Design the connecting link between a crank and the lift plate of a screw hopper, 1,200 a year, for 30 strokes a minute indoors with hardly any oil. Taking the crank's shaft as datum, the crank pin runs on a radius of 28 mm and the plate's pin moves straight up and down from 32 to 88 mm above the shaft; both are hardened steel, 5 mm in diameter, with 6 mm of length free for the link, of which the last 1 mm under the head is relieved. On its way the link passes a centred opening 36 mm wide in a 2 mm deck whose top is 54 mm above the shaft, and with the motor at its limit of 1 N m it carries 1,000 / 28 / cos 28° = 40 N in mid-stroke, and several times that if the plate jams near an end.

The pins' travel fixes the centres at 60 mm, since 32 + 28 and 88 - 28 both give 60.

Acetal runs on hardened steel pins with little oil, so the eyes need no bushes. The link is milled from strip and both eyes are reamed to 5.05 mm, 0.05 mm over the pins. A thickness of 5.8 mm leaves 0.2 mm of side play in the 6 mm provided.

The width is 12 mm with full round ends. At its widest swing the link then still clears the deck opening by about 3 mm.

I check it at ten times the mid-stroke load, to cover a jam as close as 0.25 mm to the end of the stroke. The eye's section is (12 - 5.05) x 5.8 = 40 mm², so 400 N gives 10 MPa. The pin bears on 5 x 4.9 mm, which makes 16 MPa. As a strut the link buckles at about π² x 2,800 x 195 / 60² = 1,500 N.

The model, in FreeCAD:

```python
"""Link, upright, with its origin on the crank pin's axis, not the crank's shaft; x runs along the pins."""

import FreeCAD as App
import Part
from FreeCAD import Vector

LINK_L = 60
LINK_T = 5.8
LINK_W = 12
PIN_D = 5
LINK_BORE = PIN_D + 0.05
X = Vector(1, 0, 0)


def drill(shape, points, way, d, depth):
    return shape.cut([Part.makeCylinder(d / 2, depth, Vector(*p), way) for p in points])


r = LINK_W / 2
outline = Part.Wire([
    Part.LineSegment(Vector(0, r, 0), Vector(0, r, LINK_L)).toShape(),
    Part.Arc(Vector(0, r, LINK_L), Vector(0, 0, LINK_L + r), Vector(0, -r, LINK_L)).toShape(),
    Part.LineSegment(Vector(0, -r, LINK_L), Vector(0, -r, 0)).toShape(),
    Part.Arc(Vector(0, -r, 0), Vector(0, 0, -r), Vector(0, r, 0)).toShape(),
])
link = Part.Face(outline).extrude(X * LINK_T)
link = drill(link, [(0, 0, 0), (0, 0, LINK_L)], X, LINK_BORE, LINK_T)

result = link
Part.show(result)
```
